- One half of a side member in a stacker crane's top frame. It also carries electrical gear.
- Datum: the joint with the other half. Distances run from there to the crane's end at 3,825.
- Tower posts, 100 mm square, stand below at 3,175 and 3,775. Each has two M16 threads in its top: one 20 nearer the datum and 20 toward the aisle's centre, the other 20 beyond and 20 outward.
- Inner face: control box, about 22 kg, with M6 screws at 1,910 and 2,540, 25 above and below mid-height; earth screw M6 at 1,775.
- Outer face: two braking resistors, M6 at 1,785, 2,205, 2,245 and 2,665, at mid-height.
- The frame is placed from above, and its post screws must be reached from there.
- 20 a year.

The posts are 100 mm square, so a 100 × 100 × 6 hollow section in S355 sits flush on them. It is sawn to 3,825.

The post screws are the awkward part. A screw through the full height would squeeze the tube, so each one clamps the lower wall only. The bottom has 17.5 mm holes for M16. Straight above each, a 25 mm hole in the top wall lets the 24 mm screw head and its key pass inside.

The electrical gear is light, so its M6 threads are cut directly in the tube's wall. Six millimetres of steel gives one diameter of thread, and no nut has to be held inside a closed beam. Five threads lie in the inner face and four in the outer.

All holes are drilled square to a face from one end datum, and the beam is then welded into the frame and painted.

CAD program (OpenSCAD, mm):

```openscad
// Top box beam.
// The length of top beam that carries the control box, the braking resistors and the frame's earth screw. Z runs from the joint with the other half, Y up and X outward.

$fn = 96;
eps = 0.1;

TUBE_CORNER = 1.5;  // outer corner radius, in walls
ACCESS_D = 25;
TOWER_TUBE = [100, 100, 6];
TUBE = TOWER_TUBE[0];
STACKER_L = 7650;
STACKER_H = 5220;
TOWER_L = 700;
TOP_BEAM_L = STACKER_L / 2;
TOWER_SCREWS = [[-20, -20], [20, 20]];
BOX = [760, 200, 250];
BOX_X = 6050;
BOX_Z = 5150;
BOX_RISE = STACKER_H - TUBE / 2 - BOX_Z;  // the top beam's middle, over the box's
BOX_SCREWS = [for (x = [-315, 315], z = [-25, 25]) [x, BOX_RISE + z]];
RESISTOR_SCREWS = [-210, 210];
RESISTORS_X = [BOX_X - 230, BOX_X + 230];
BOX_EARTH_X = BOX_X - BOX[0] / 2 - 70;
CLEARANCE_M16 = 17.5;
SCREW_M6 = 6;
TOWER_POSTS_X = [TUBE / 2, TOWER_L - TUBE / 2];

// A hole into one face ("+X", "-Y", ...) of a tube that lies along Z, through its near wall.
module wall_hole(section, face, along, d, across = 0) {
    side = face[0] == "+" ? 1 : -1;
    wall = section[2];
    if (face[1] == "X")
        translate([side * (section[0] - wall) / 2, across, along])
            rotate([0, 90, 0])
                cylinder(d = d, h = wall + 2 * eps, center = true);
    else
        translate([across, side * (section[1] - wall) / 2, along])
            rotate([90, 0, 0])
                cylinder(d = d, h = wall + 2 * eps, center = true);
}

// A site joint's screw hole in this face of a tube, and the hole in the far wall through which screw and key go in.
module joint_holes(section, face, along, across) {
    far = str(face[0] == "+" ? "-" : "+", face[1]);
    wall_hole(section, face, along, CLEARANCE_M16, across);
    wall_hole(section, far, along, ACCESS_D, across);
}

module rounded_rectangle(w, h, r) {
    offset(r = r)
        square([w - 2 * r, h - 2 * r], center = true);
}

// A sawn length of hollow section along Z.
module tube(section, length) {
    w = section[0];
    h = section[1];
    wall = section[2];
    linear_extrude(height = length)
        difference() {
            rounded_rectangle(w, h, TUBE_CORNER * wall);
            rounded_rectangle(w - 2 * wall, h - 2 * wall, (TUBE_CORNER - 1) * wall);
        }
}

module box_beam_holes() {
    for (at = TOWER_POSTS_X, s = TOWER_SCREWS)
        joint_holes(TOWER_TUBE, "-Y", TOP_BEAM_L - at + s[0], s[1]);

    wall_hole(TOWER_TUBE, "-X", BOX_EARTH_X - TOP_BEAM_L, SCREW_M6);
    for (s = BOX_SCREWS)
        wall_hole(TOWER_TUBE, "-X", BOX_X + s[0] - TOP_BEAM_L, SCREW_M6, across = s[1] - BOX_RISE);

    for (at = RESISTORS_X, x = RESISTOR_SCREWS)
        wall_hole(TOWER_TUBE, "+X", at + x - TOP_BEAM_L, SCREW_M6);
}

module top_box_beam() {
    difference() {
        tube(TOWER_TUBE, TOP_BEAM_L);
        box_beam_holes();
    }
}

top_box_beam();
```
